Four of these stand on a 130 mm circle in each large joint of a robot arm, between an aluminium disc at the motor's end and a sensor plate 30.5 mm behind it, and together they must lead 15 W and the earth connection from plate to disc. An M4 stud stands 9 mm out of the disc, and from the other side the M4 stud of a spacer comes through the plate and reaches 6.4 mm in. A brake of Ø92 lies inside the circle and the housing wall, at its tightest Ø151, outside it; 1,800 are needed a year.

This spacer is sized by heat, since it carries little more than a plate and a circuit board. A usual 7 mm steel hexagon spacer, 42 mm² in section, would run about 54 K from end to end with its 3.75 W share. A Ø18 aluminium bar has 254 mm² and, taken as solid, loses 0.0305 / (167 × 0.000254) × 3.75 = 2.7 K.

Ø18 is near what the room allows: 1.5 mm remains to the Ø151 wall and 10 mm to the brake. The bar is 6061, left bare so that current passes its ends.

At 1,800 a year the shape stays simple: bar faced to 30.5 mm and tapped M4 at both ends. The threads are 10.3 and 7.7 mm deep, and solid metal remains between the two drillings. Two flats, 17 mm apart and 6 mm long, let a crowfoot spanner tighten the pillar on the disc's stud before the plate goes on. In the deeper housings plate and wall then put them out of reach, but the spacer tightens the same way round, so it can't loosen the pillar.

CAD program (build123d, mm):

```python
"""Large pillar."""

import math
from collections import namedtuple
from dataclasses import dataclass
from build123d import *

FINE = 0.3
AIR = 0.5
BOARD = 1.6
HARNESS_WAY, MOTOR_WAY, BRAKE_WAY, ENCODER_WAY = 0, 90, 180, 270  # where leads pass the sensor plate
Metric = namedtuple("Metric", "pitch clear head key")
METRIC = {
    2: Metric(0.4, 2.4, 3.8, 1.5), 2.5: Metric(0.45, 2.9, 4.5, 2), 3: Metric(0.5, 3.4, 5.5, 2.5),
    4: Metric(0.7, 4.5, 7, 3), 5: Metric(0.8, 5.5, 8.5, 4), 6: Metric(1, 6.6, 10, 5),
    8: Metric(1.25, 9, 13, 6), 10: Metric(1.5, 11, 16, 8), 12: Metric(1.75, 13.5, 18, 10),
    14: Metric(2, 15.5, 21, 12),
}
Ring = namedtuple("Ring", "bore d w")
Bolts = namedtuple("Bolts", "m length circle count", defaults=(0, 1))
Plug = namedtuple("Plug", "length width height poles amps pitch hole entry", defaults=(0, 0, 0))  # mated; entry: height of a lead from the side
Seat = namedtuple("Seat", "kind angle radius aside at_cap")  # a plug's place on a drive board, and whether it faces the cap
POWER, MOTOR, BUS, SIGNAL = range(4)
Lay = namedtuple("Lay", "radius pitch angles")  # the loose helix in a sensing tube, and where each lead leaves the grommet
Pad = namedtuple("Pad", "length width at")  # under the bridge's transistors and shunts


@dataclass(frozen=True)
class Kit:
    """Bearings, brake, encoders and electrics that two neighbouring drive sizes share."""
    name: str
    codes: tuple  # motor bearing, sensing tube bearing
    bearing: Ring
    tube_bearing: Ring
    seal: Ring  # runs on the cam sleeve
    nut: Ring
    nut_pitch: float
    nut_flats: float
    tube_seal: Ring  # in the nut
    track: Ring  # hardened sleeve for that seal, on the sensing tube
    hub: float  # seats of wave generator and brake disc
    shaft_bore: float
    tube: Ring  # sensing tube as drawn; w is the length of its seat in the output flange
    shield: float
    brake: Ring
    brake_bolts: Bolts
    motor_ring: Ring
    output_ring: Ring
    set_screws: tuple  # of both encoder rings
    head: float  # thickness of a reading head
    head_screws: tuple
    board: Ring
    plate: float
    spacer: float
    pillar: Bolts  # length: the cap's screw
    pillar_d: float  # thick, as the pillars lead the bridge's heat to the housing
    stud: Bolts  # under a pillar
    post_flats: float
    pad: Pad
    pad_screws: tuple  # keep the board flat on its pad, where the posts stand far apart
    notch: tuple  # width and inner radius of the cable notches
    board_notches: dict  # width and inner radius, by direction
    plugs: tuple  # power, motor, bus and signal
    seats: dict
    wires: tuple  # power or earth lead, phase wire, bus cable, signal lead
    lay: Lay
    socket_depth: float  # recesses of the coupling faces, on whose floors the connectors' lugs lie
    plug_depth: float
    lens: float
    amps: float  # what wires and couplings carry for good, and the fuse ahead of them

    def __hash__(self):
        return hash(self.name)


LARGE = Kit(
    name="Large", codes=("6808", "6705"), bearing=Ring(40, 52, 7), tube_bearing=Ring(25, 32, 4), seal=Ring(45, 52, 4),
    nut=Ring(35, 48, 6), nut_pitch=1.5, nut_flats=46, tube_seal=Ring(30, 37, 4), track=Ring(25, 30, 17),
    hub=37, shaft_bore=28, tube=Ring(21, 26, 11.5), shield=8, brake=Ring(45, 92, 18), brake_bolts=Bolts(4, 25, 82),
    motor_ring=Ring(34, 64, 4), output_ring=Ring(25, 42, 4), set_screws=(Bolts(2.5, 12), Bolts(2.5, 8)),
    head=3, head_screws=(Bolts(2.5, 12), Bolts(2.5, 8)),
    board=Ring(22, 142, BOARD), plate=5, spacer=3, pillar=Bolts(4, 12, 130), pillar_d=18, stud=Bolts(4, 16), post_flats=7,
    pad=Pad(72, 23, 38.5), pad_screws=((-13, 18.5), (13, 18.5)), notch=(44, 53),
    board_notches={HARNESS_WAY: (42, 62), MOTOR_WAY: (56, 67), BRAKE_WAY: (56, 67), ENCODER_WAY: (56, 67)},
    plugs=(Plug(9, 9, 25, 1, 120, 11, 5.2, 21), Plug(27, 10, 14, 3, 70, 9, 3.6, 10), Plug(16, 5, 7.5, 10, 1), Plug(11, 5, 7.5, 6, 1)),
    seats={  # all toward the open end, as the base's board lies deep in its barrel
        **{f"{lead} {way}": Seat(POWER, HARNESS_WAY, radius, aside, True)
           for way, radius in (("in", 42.5), ("out", 28)) for lead, aside in (("plus", 11), ("minus", 0), ("earth", -11))},
        "bus in": Seat(BUS, HARNESS_WAY, 47, -25.5, True), "bus out": Seat(BUS, BRAKE_WAY, 26, 0, True),
        "motor": Seat(MOTOR, MOTOR_WAY, 54.5, 0, True), "brake": Seat(SIGNAL, BRAKE_WAY, 56, 0, True),
        "motor encoder": Seat(SIGNAL, ENCODER_WAY, 56, -7.5, True), "output encoder": Seat(SIGNAL, ENCODER_WAY, 56, 7.5, True)},
    wires=(5.3, 3.2, 3, 2),  # 10 mm2 in seven loose cores, and 4 mm2; FEP
    lay=Lay(6.3, 55, {"minus": 0, "plus": 90, "bus": 180, "earth": 270}), socket_depth=22, plug_depth=10, lens=14, amps=80,
)
DOWN = (Align.CENTER, Align.CENTER, Align.MAX)


def section(*corners):
    """Half of a turned piece, from corners (diameter, z), (diameter, z, chamfer) or (diameter, z, 0, radius)."""
    with BuildSketch(Plane.XZ) as sketch:
        Polygon(*[(d / 2, z) for d, z, *_ in corners], align=None)
        for d, z, *edge in corners:
            if edge:
                corner = sketch.vertices().sort_by_distance((d / 2, z))[0]
                chamfer(corner, edge[0]) if edge[0] else fillet(corner, edge[1])
    return sketch.sketch


def above(z):
    return Plane.XY.offset(z)


def below(z):
    """A face that looks down; x stays, y is mirrored."""
    return Plane((0, 0, z), (1, 0, 0), (0, 0, -1))


@dataclass
class Holes:
    """Like holes that go in from a face: drilled, reamed or tapped, with a counterbore (diameter, depth) or a countersink."""
    name: str
    face: Plane
    spots: list
    d: float
    depth: float
    kind: str = "drilled"
    through: bool = False
    counterbore: tuple = ()
    countersink: float = 0

    @property
    def places(self):
        return [self.face.location * Pos(x, y) for x, y in self.spots]

    @property
    def core(self):
        """The drill's diameter and depth."""
        if self.kind != "tapped":
            return self.d, self.depth
        pitch = METRIC[self.d].pitch
        return round(self.d - pitch, 2), self.depth + (0 if self.through else 2 * pitch)

    def raised(self, height):
        return [place * Pos(0, 0, height) for place in self.places]


def tapped(name, face, spots, m, grip, room=math.inf, **more):
    """Tapped for a screw that goes grip deep; through, if the metal (room) ends before the drill would."""
    depth = round(grip + 1.5 * METRIC[m].pitch + 0.25, 1)
    through = depth + 2 * METRIC[m].pitch + 0.3 * m + 1 > room
    return Holes(name, face, spots, m, room if through else depth, "tapped", through, **more)


def drill(*patterns):
    """Cuts hole patterns from the piece that is being built."""
    for holes in patterns:
        with Locations(holes.places):
            for d, depth in sorted({(holes.d, holes.depth), holes.core, holes.counterbore} - {()}):
                Cylinder(d / 2, depth, align=DOWN, mode=Mode.SUBTRACT)
            if holes.countersink:
                Cone(holes.d / 2, holes.countersink / 2, (holes.countersink - holes.d) / 2, align=DOWN, mode=Mode.SUBTRACT)


def pillar_length(kit):
    return kit.brake.w + kit.motor_ring.w + kit.output_ring.w + kit.head + 3 * AIR


def stud_depth(kit):
    """In the end shield."""
    return math.floor(kit.shield - 0.1)


def post_stud(kit):
    return math.ceil(BOARD + kit.spacer + kit.plate + 1.5 * kit.pillar.m)


def pillar_section(kit):
    return section((0, 0), (kit.pillar_d, 0, FINE), (kit.pillar_d, pillar_length(kit), FINE), (0, pillar_length(kit)))


def pillar_flats(kit):
    """Across, and their length from the top."""
    return kit.pillar_d - 1, 1.5 * kit.pillar.m


def pillar_holes(kit):
    m = kit.pillar.m
    return [tapped("stud", below(0), [(0, 0)], m, kit.stud.length - stud_depth(kit)),
            tapped("post", above(pillar_length(kit)), [(0, 0)], m, post_stud(kit) - BOARD - kit.spacer - kit.plate)]


kit = LARGE

across, length = pillar_flats(kit)
with BuildPart() as part:
    revolve(pillar_section(kit), Axis.Z)
    with Locations(above(pillar_length(kit))), PolarLocations(across / 2, 2):
        Box(across, across, length, align=(Align.MIN, Align.CENTER, Align.MAX), mode=Mode.SUBTRACT)
    drill(*pillar_holes(kit))

result = part.part
```
